We need a gear that drives a crankshaft and can pass the motion on to a second train. Two sit side by side in each toy, 17.68 mm apart in the same plane, and must stand alike: 400,000 a year.

Measure along the shaft from the face of its collar.

- Shaft: 2.4 mm steel, 2.0 mm over its single flat. The flat alone clocks the gear.
- Driver: a 10-tooth acetal pinion, module 0.5, 20 degrees, shifted by +0.3, at 10.7 mm centres, spanning −0.6 to 2.8 mm. The reduction is 3.2.
- Driven: a 32-tooth nylon wheel, module 0.5, also at 10.7 mm centres, from 3.0 to 5.4 mm. Its own clutch slips at 27 N mm.
- A housing boss faces the gear at 6.0 mm.
- At assembly a 1.5 mm setting pin comes in along the shaft, 4.9 mm from its axis, in line with the flat, through a 1.6 mm hole in the housing.

A clutch limits the torque to 78 N mm, at 67 rpm, in grease.

A reduction of 3.2 from ten teeth asks for 32 on this wheel. Its 17 mm tip circle clears the twin by 0.7 mm. A 10-tooth pinion on the same hub drives the next wheel, and one pattern serves both shafts.

Nylon is chosen to run against the acetal driver. The pinion, though, meets a nylon wheel, and like plastics wear faster together; the light load there, the low speed and the grease make this bearable. The teeth are moulded to size, as cutting 400,000 gears a year would add an operation for no gain at this load. The tooth force is 78 / 8 = 9.8 N. On a 2.4 mm face this gives about 22 MPa at the root. The pinion's teeth take only what the driven wheel's clutch lets through, 27 / 8 = 3.4 N: about 14 MPa, even with an unshifted tooth's form factor of 0.2.

The wheel is 2.4 mm wide and the whole gear 5.8 mm long, which leaves 0.2 mm before the boss. The bore copies the flatted shaft 0.04 mm undersize, for a press fit.

A 1.6 mm hole through the wheel, in line with the flat, takes the setting pin with 0.1 mm of play. A groove 0.9 mm deep thins the web between hub and rim.

CAD program (CadQuery, mm):

```python
"""Crank gear. A setting pin through its timing hole stands both cranks alike while the train is meshed."""

import math
import cadquery as cq

LEAD_IN = 0.3
MODULE, WHEEL_TEETH, PINION_TEETH, PINION_SHIFT, BACKLASH = 0.5, 32, 10, 0.3, 0.06
WHEEL_W = 2.4
GEAR_W = 5.8
SHAFT_D = 2.4
SHAFT_FLAT = 2
TIMING_R = 4.9
TIMING_D = 1.6


def sin(degrees):
    return math.sin(math.radians(degrees))


def cos(degrees):
    return math.cos(math.radians(degrees))


def tan(degrees):
    return math.tan(math.radians(degrees))


def lead_in(d):
    """The chamfer at the mouth of a bore."""
    r, depth = d / 2 + LEAD_IN, LEAD_IN + 0.1
    return turned([(0, 0), (r, 0), (r - depth, depth), (0, depth)])


def turned(points):
    return cq.Workplane("XZ").polyline(points).close().revolve(360, (0, 0), (0, 1))


def flatted(d, across, length):
    """A round section with a flat toward x."""
    x = across - d / 2
    y = math.sqrt((d / 2) ** 2 - x**2)
    return (
        cq.Workplane("XY")
        .moveTo(x, -y)
        .lineTo(x, y)
        .threePointArc((-d / 2, 0), (x, -y))
        .close()
        .extrude(length)
    )


def gear_outline(teeth, level=0):
    """Involute teeth of 20 degrees; a tooth points along x. Pinions are shifted against undercut."""
    shift = PINION_SHIFT if teeth == PINION_TEETH else 0
    pitch = MODULE * teeth / 2
    base, tip, root = pitch * cos(20), pitch + MODULE * (1 + shift) - 0.1 * shift, pitch - MODULE * (1.25 - shift)
    thick = MODULE * (math.pi / 2 + 2 * shift * tan(20)) - BACKLASH / 2

    def flank(r, middle, side):
        pressure = math.acos(min(base / r, 1))
        half = math.degrees(thick / 2 / pitch + tan(20) - math.radians(20) - math.tan(pressure) + pressure)
        return (r * cos(middle + side * half), r * sin(middle + side * half))

    middle, step = (root + tip) / 2, 360 / teeth
    sketch = cq.Workplane("XY", origin=(0, 0, level)).moveTo(*flank(root, 0, -1))
    for k in range(teeth):
        if k:
            sketch = sketch.lineTo(*flank(root, k * step, -1))
        sketch = (
            sketch.threePointArc(flank(middle, k * step, -1), flank(tip, k * step, -1))
            .lineTo(*flank(tip, k * step, 1))
            .threePointArc(flank(middle, k * step, 1), flank(root, k * step, 1))
        )
    return sketch.close()


def wheel_and_pinion():
    wheel = gear_outline(WHEEL_TEETH).extrude(WHEEL_W)
    pinion = gear_outline(PINION_TEETH, WHEEL_W).extrude(GEAR_W - WHEEL_W)
    web = turned([(3.4, 0), (6.2, 0), (6, 0.9), (3.6, 0.9)])
    return wheel.union(pinion).cut(web)  # thins the web


gear = (
    wheel_and_pinion()
    .cut(flatted(SHAFT_D - 0.04, SHAFT_FLAT - 0.04, GEAR_W))
    .cut(lead_in(SHAFT_D - 0.1))
    .cut(cq.Workplane("XY").moveTo(TIMING_R, 0).circle(TIMING_D / 2).extrude(WHEEL_W))
)

result = gear
```
